A sloping steel console panel needs a facing round its nine keys and its display. From the facing's middle, the key caps are 23 x 14.5 mm with corners of 1 mm radius, in three columns at 25 mm pitch and three rows at 17 mm pitch, with the middle key 14.5 mm below. They stand 2 mm proud of the steel and must move freely. The display shows 80 x 16 mm, centred 28.5 mm above the middle, behind a steel opening of 83 x 19 mm whose edges should not be seen. Four flush fastener heads, 4.2 mm across, lie 43 mm to each side, at 3 mm above and 43 mm below the middle, and have to be covered. Fingers with traces of oil and solvent will touch it. We need 60 a year.

This is a flat skin with ten openings, so I cut it from 0.5 mm polyester film by laser and stick it on. Polyester stands oil and the odd wipe of solvent, and at 0.5 mm the keys still stand 1.5 mm proud.

Each key gets an opening of 23.5 x 15 mm, a gap of 0.25 mm all round. That leaves strips of 1.5 mm between columns and 2 mm between rows, which is narrow, but they lie glued on steel. The display window is cut to the visible 80 x 16 mm, so it hides 1.5 mm of the steel opening on every side.

The fastener heads set the outline. They reach 45.1 mm from the middle, so a sheet of 96 x 97 mm covers them with about 3 mm to spare. The outer corners have a 5 mm radius, so that they don't lift, and the openings have 1 mm.

The model, in CadQuery:

```python
"""Keypad overlay."""

import cadquery as cq

KEYPAD_SIZE = (96, 97)
KEYPAD_T = 0.5
KEY_SIZE, KEY_PITCH, KEY_MIDDLE = (23, 14.5), (25, 17), -14.5
DISPLAY_SIZE, DISPLAY_UP = (80, 16), 28.5
KEYS = [(i * KEY_PITCH[0], KEY_MIDDLE + j * KEY_PITCH[1]) for j in (1, 0, -1) for i in (-1, 0, 1)]

overlay = (
    cq.Workplane("XY")
    .rect(*KEYPAD_SIZE)
    .extrude(KEYPAD_T)
    .edges("|Z")
    .fillet(5)
)

display = (
    cq.Workplane("XY")
    .center(0, DISPLAY_UP)
    .rect(*DISPLAY_SIZE)
    .extrude(KEYPAD_T)
    .edges("|Z")
    .fillet(1)
)

keys = (
    cq.Workplane("XY")
    .pushPoints(KEYS)
    .rect(KEY_SIZE[0] + 0.5, KEY_SIZE[1] + 0.5)
    .extrude(KEYPAD_T)
    .edges("|Z")
    .fillet(1)
)

result = overlay.cut(display).cut(keys)
```
